- Cover for a touch display on a robot's back, where museum visitors stand and lean.
- The display measures 236 × 165 × 45 mm, shows a picture of about 171 × 128 mm and has M4 threads in its front on 216 × 144 mm.
- Datum: robot axis at floor level. The middle of the cover's face lies 220 mm back and 952 mm up, sloping down to the rear at 48°.
- Side plates 8 mm thick, with outer faces 284 mm apart, close both sides and take M3 screws in their edges.
- The robot's deck lies at 850 mm in the middle and falls by 3° to each side. Nothing may reach beyond 290 mm behind the axis.
- Presses on the glass go into the display's own mount. This part carries hands on its edges.
- Leads to two buttons need clips inside the front.
- Ten a year.

Visitors touch this part all day, so it should have no open edges near their hands. One piece of 1.5 mm 5052 sheet wraps round the display in three bends: up the front, over the ridge, down the face and under the lower edge. That last lip, 24 mm deep, turns the cut edge away from fingers. The bends have an outside radius of 8.5 mm, which is kind to knuckles.

The window is 175 × 132 mm, about 2 mm larger than the picture all round. Four M4 screws through the face join the hood to the display. Ten M3 screws hold it to the side plates, which stiffen the thin sheet.

The front ends at 852 mm, 2 mm above the deck in the middle and about 9 mm at the sides, and the lower edge reaches about 277 mm back, within the limit. Two more holes in the front take the cable clips.

Laser and press brake need no tooling. The edges are brushed before powder coating.

CAD program (CadQuery, mm):

```python
"""Screen hood."""

import math
import cadquery as cq

SCREEN_TOP, SCREEN_SLOPE, SCREEN_L, SCREEN_DEEP, HOOD_FOOT = (159, 1020), 48, 182, 58, (78, 852)  # y, z of its top edge and of its front foot
HOOD_W = 284
HOOD_T = 1.5
CHEEK_T = 8
HOOD_CLIPS = (98, 104)
HOOD_R, HOOD_LIP = 7, 24  # the hood wraps round its nose and ends under the screen, within 290 behind the axis
CHEEK_X = HOOD_W / 2 - CHEEK_T
WINDOW = (175, 132)
MONITOR_HOLES = (216, 144)
CLEAR = {2: 2.4, 3: 3.4, 4: 4.5, 5: 5.5, 6: 6.6, 8: 9}
X = cq.Vector(1, 0, 0)


def both(points):
    return [(side * x, y) for side in (1, -1) for x, y in points]


def polar(r, degrees):
    return r * math.cos(math.radians(degrees)), r * math.sin(math.radians(degrees))


def strip(points, t, radius=None):
    """The section of a sheet t thick, bent along the given middle line; the inner radius is t unless it is given."""
    line = [complex(*p) for p in points]
    r = (radius or t) + t / 2
    flat = lambda p: (p.real, p.imag)
    section = cq.Workplane("YZ")
    # up the left side of the line, and back along the other
    for path, begin in ((line, cq.Workplane.moveTo), (line[::-1], cq.Workplane.lineTo)):
        ways = [(b - a) / abs(b - a) for a, b in zip(path, path[1:])]
        section = begin(section, *flat(path[0] + 1j * ways[0] * t / 2))
        for corner, u, v in zip(path[1:], ways, ways[1:]):
            angle = math.atan2((v / u).imag, (v / u).real)
            start = corner - u * r * math.tan(abs(angle) / 2)
            centre = start + 1j * u * math.copysign(r, angle)
            arc = [centre + (start + 1j * u * t / 2 - centre) * complex(*polar(1, math.degrees(a))) for a in (0, angle / 2, angle)]
            section = section.lineTo(*flat(arc[0])).threePointArc(flat(arc[1]), flat(arc[2]))
        section = section.lineTo(*flat(path[-1] + 1j * ways[-1] * t / 2))
    return section.close()


SCREEN_DOWN = cq.Vector(0, *polar(1, -SCREEN_SLOPE))
SCREEN = cq.Plane(cq.Vector(0, *SCREEN_TOP) + SCREEN_DOWN * (SCREEN_L / 2), -X, X.cross(SCREEN_DOWN))  # the bezel's outer face


def screen_point(down, behind):
    """y, z of a point so far down the bezel from its top edge and so far behind its face."""
    return SCREEN.toWorldCoords((0, SCREEN_L / 2 - down, -behind)).toTuple()[1:]


def hood_line(inset):
    foot, bend = complex(*HOOD_FOOT), complex(*screen_point(0, SCREEN_DEEP))
    up, top = (bend - foot) / abs(bend - foot), complex(*screen_point(0, 0)) - bend
    top /= abs(top)
    foot, bend = foot - 1j * up * inset, bend - 1j * (up + top) * inset / (1 + (top / up).real)
    return [(foot.real, foot.imag), (bend.real, bend.imag), screen_point(inset, inset), screen_point(SCREEN_L - inset, inset), screen_point(SCREEN_L - inset, HOOD_LIP)]


foot, bend = (cq.Vector(0, *p) for p in hood_line(0)[:2])
front = cq.Workplane(cq.Plane(foot, X, X.cross(bend - foot)))  # by x and the way up from its foot
top = cq.Workplane(cq.Plane(cq.Vector(0, *SCREEN_TOP), X, -SCREEN_DOWN))
screen = cq.Workplane(SCREEN)
screw_x = CHEEK_X + CHEEK_T / 2

hood = strip(hood_line(HOOD_T / 2), HOOD_T, HOOD_R).extrude(HOOD_W / 2, both=True)
window = cq.Sketch().rect(*WINDOW).vertices().fillet(3)
hood = hood.cut(cq.Workplane(SCREEN).placeSketch(window).extrude(-HOOD_T))

# Through the hood into the edges of its cheeks.
hood = (
    hood
    .copyWorkplane(front).pushPoints(both([(screw_x, 20), (screw_x, 110)])).circle(CLEAR[3] / 2).cutBlind(-HOOD_T)
    .copyWorkplane(top).pushPoints(both([(screw_x, -20)])).circle(CLEAR[3] / 2).cutBlind(-HOOD_T)
    .copyWorkplane(screen).rarray(2 * screw_x, SCREEN_L - 50, 2, 2).circle(CLEAR[3] / 2).cutBlind(-HOOD_T)
)
hood = (
    hood
    .copyWorkplane(screen).rarray(*MONITOR_HOLES, 2, 2).circle(CLEAR[4] / 2).cutBlind(-HOOD_T)
    .copyWorkplane(front).pushPoints(both([HOOD_CLIPS])).circle(CLEAR[4] / 2).cutBlind(-HOOD_T)
)

result = hood
```
